This shaft carries the engine's power across a helicopter gearbox to the rotor mast. Measure along it from the mast's axis, which it meets at 90°.

- At the mast end it drives a crown wheel of module 2.5 with 56 teeth and a 20 mm face, at 3.5:1.
- A roller bearing, 25 × 52 × 15, sits from 81 to 96 mm.
- A spur wheel with a 25 mm bore and an 8 mm keyway sits from 96 to 122 mm and brings in the torque.
- A 3 mm spacer ring follows, then a ball bearing, 20 × 47 × 14, from 125 to 139 mm.

Peak torque is 64 N m at 3,000 rpm, in splash oil. Everything on the shaft is fitted from the far end. Yearly need: 300.

The ratio asks for 16 teeth, which makes the pinion only 40 mm across at its pitch line, and it overhangs the roller bearing. A separate pinion would leave room for a shaft of about 16 mm. The tooth force, 64 N m over a mean radius of 17.2 mm, is 3.7 kN, or 3.9 with its radial part. Its 81 N m at the 81 mm shoulder would put 200 MPa on a 16 mm shaft before any keyway. So I cut the teeth on the shaft itself, and the 25 mm journal sees 53 MPa there.

16MnCr5 is turned, cut and case-hardened to 60 HRC, for hard teeth over a tough core. The journals are then ground to 25.02 and 20.008 mm for light press fits.

A 31 mm collar behind the teeth stops the roller bearing. The diameters only step down from there, so all parts slide on from one end. The 25 mm length ends at 121.5, half a millimetre inside the wheel, so that the spacer ring clamps the wheel.

The model, in CadQuery:

```python
"""Layshaft."""

import math
import cadquery as cq


def sin(angle):
    return math.sin(math.radians(angle))


def cos(angle):
    return math.cos(math.radians(angle))


BEVEL_MODULE = 2.5
BEVEL_PINION_TEETH = 16
CROWN_TEETH = 56
WHEEL_KEY = (25, 8, 7, 98, 22)  # d, w, h, start, length


def key_seat(key, height=10):
    d, w, h, start, length = key
    seat = cq.Sketch().rect(w, length).vertices().fillet(w / 2 - 0.01)
    return (
        cq.Workplane("YZ", origin=(d / 2 - 0.6 * h, 0, start + length / 2))
        .placeSketch(seat)
        .extrude(height)
    )


PINION_TOE, PINION_BACK = 51, 81
LAY_JOURNALS, PINION_HEEL = (25.02, 20.008), 71.3
EDGE = 0.5
LAYSHAFT = [
    (0, PINION_TOE + 0.5),
    (16.6, PINION_TOE + 0.5),
    (22.2, 68.8),
    (22.2, 69.4),
    (15.5, PINION_HEEL),
    (15.5, PINION_BACK),
    (LAY_JOURNALS[0] / 2, PINION_BACK),
    (LAY_JOURNALS[0] / 2, 121.5),
    (LAY_JOURNALS[1] / 2, 121.5),
    (LAY_JOURNALS[1] / 2, 139 - EDGE),
    (LAY_JOURNALS[1] / 2 - EDGE, 139),
    (0, 139),
]


def pinion_gap(z):
    """One flank of a tooth gap that lies on +x, from the root to past the tip, in the section at z."""
    *side, tip = bevel_flank(BEVEL_MODULE, BEVEL_PINION_TEETH, CROWN_TEETH, 10)
    c, s = cos(180 / BEVEL_PINION_TEETH), sin(180 / BEVEL_PINION_TEETH)
    return [
        ((p.x * c + p.y * s) * z / p.z, (p.y * c - p.x * s) * z / p.z)
        for p in (*side, tip, tip * 2 - side[-1])
    ]


def flank(module, teeth, backlash, steps):
    """Radius and half angle (radians) along a 20 degree involute tooth, from root to tip."""
    pitch = module * teeth / 2
    base, root, tip = pitch * cos(20), pitch - 1.25 * module, pitch + module
    roll = lambda r: math.tan(math.acos(min(base / r, 1))) - math.acos(min(base / r, 1))
    start = max(base, root)
    radii = [root] * (root < base) + [start + (tip - start) * k / steps for k in range(steps + 1)]
    return [(r, (math.pi * module / 2 - backlash) / (2 * pitch) + roll(pitch) - roll(r)) for r in radii]


def on_back_cone(module, teeth, mate, rise, across=0):
    """A point at the heel of a bevel gear's tooth on +x, so far above the pitch cone; the apex is the origin."""
    angle, far = math.degrees(math.atan2(teeth, mate)), module * math.hypot(teeth, mate) / 2
    return cq.Vector(far * sin(angle) + rise * cos(angle), across, far * cos(angle) - rise * sin(angle))


def bevel_flank(module, teeth, mate, steps):
    """That tooth's flank at the heel, from the root to the tip."""
    like = teeth * math.hypot(teeth, mate) / mate
    return [
        on_back_cone(module, teeth, mate, r * math.cos(a) - module * like / 2, r * math.sin(a))
        for r, a in flank(module, like, 0.06 * module, steps)
    ]


sections = []
for z in (PINION_TOE, PINION_HEEL + 1):
    side = pinion_gap(z)
    other = [(x, -y) for x, y in side]
    sections.append(
        cq.Workplane("XY", origin=(0, 0, z))
        .moveTo(*side[1])
        .lineTo(*side[0])
        .lineTo(*other[0])
        .lineTo(*other[1])
        .spline(other[2:], includeCurrent=True)
        .lineTo(*side[-1])
        .spline(side[-2:0:-1], includeCurrent=True)
        .wire()
        .val()
    )
gap = cq.Workplane(obj=cq.Solid.makeLoft(sections, True))

shaft = cq.Workplane("XZ").polyline(LAYSHAFT).close().revolve(360, (0, 0, 0), (0, 1, 0))
for k in range(BEVEL_PINION_TEETH):
    shaft = shaft.cut(gap.rotate((0, 0, 0), (0, 0, 1), 360 * (k + 0.5) / BEVEL_PINION_TEETH), clean=False)

result = shaft.cut(key_seat(WHEEL_KEY))
```
